Three posts carry the plate of a steering motor above a milled seat, and their accuracy sets the mesh of its pinion with a ring gear. The seat and the plate face each other 102 mm apart, each with a round recess of 24 mm diameter, 6 mm deep, for every post; the seat's milled faces round its recesses are 54 mm across. An M16 screw runs through each post from the plate into the seat. At peak torque the teeth push sideways with 12.3 kN along the ring gear's rim and 4.5 kN away from it. They push 68 mm to one side of the posts' middle, so the three share it unevenly, and the worst-placed post takes 7.6 kN. The truck works indoors, and 600 posts are needed a year.

Position matters more than strength here, so each end has a spigot of 23.98 mm that fits its 24 mm recess. The spigots are 5 mm long in 6 mm deep recesses, so they never touch bottom, and the post rests on its shoulders. A turning tool leaves a radius of about 0.4 mm in a corner; at the root of a plain spigot it would ride on the recess's rim and hold the shoulder off by 0.3 mm. Each spigot therefore has an undercut at its root, 1 mm wide and 0.5 mm deep, in which such a radius ends 0.1 mm short of the rim. The spigots also take the tooth force, instead of leaving it to the screw's friction.

The body is 50 mm thick with a 17.5 mm bore for the screw. Held at both ends, a post with 7.6 kN bends with 7,600 x 51 / 12,100 = 32 MPa and gives way by about 0.02 mm, nearly half of it in shear, which the gears don't notice. S235 is therefore enough.

All of it is round, so it is turned from bar; the 102 mm between the shoulders is the length to hold alike on all three. Both ends are the same, so it can't be fitted upside down. Zinc keeps it from rusting; a coat of 0.008 mm makes the spigots 0.016 mm thicker, so they are turned that much smaller and measure 23.98 mm when plated.

The part in CadQuery (millimetres):

```python
"""Steering post."""

import cadquery as cq

CLEAR = {3: 3.4, 4: 4.5, 5: 5.5, 6: 6.6, 8: 9, 10: 11, 12: 13.5, 16: 17.5, 20: 22}
POST_D = 50
POST_H = 102
POST_SPIGOT = 24
POST_SEAT = 6
POST_UNDERCUT = (1, 0.5)  # width, depth; keeps the tool's radius at a spigot's root off the recess's rim


POST_END = [(CLEAR[16] / 2, 1 - POST_SEAT), (POST_SPIGOT / 2 - 0.51, 1 - POST_SEAT), (POST_SPIGOT / 2 - 0.01, 1.5 - POST_SEAT), (POST_SPIGOT / 2 - 0.01, -POST_UNDERCUT[0]),
            (POST_SPIGOT / 2 - 0.01 - POST_UNDERCUT[1], -POST_UNDERCUT[0]), (POST_SPIGOT / 2 - 0.01 - POST_UNDERCUT[1], 0), (POST_D / 2, 0)]
STEERING_POST = [*POST_END, *((r, POST_H - z) for r, z in POST_END[::-1])]

result = cq.Workplane("XZ").polyline(STEERING_POST).close().revolve(360, (0, 0, 0), (0, 1, 0))
```
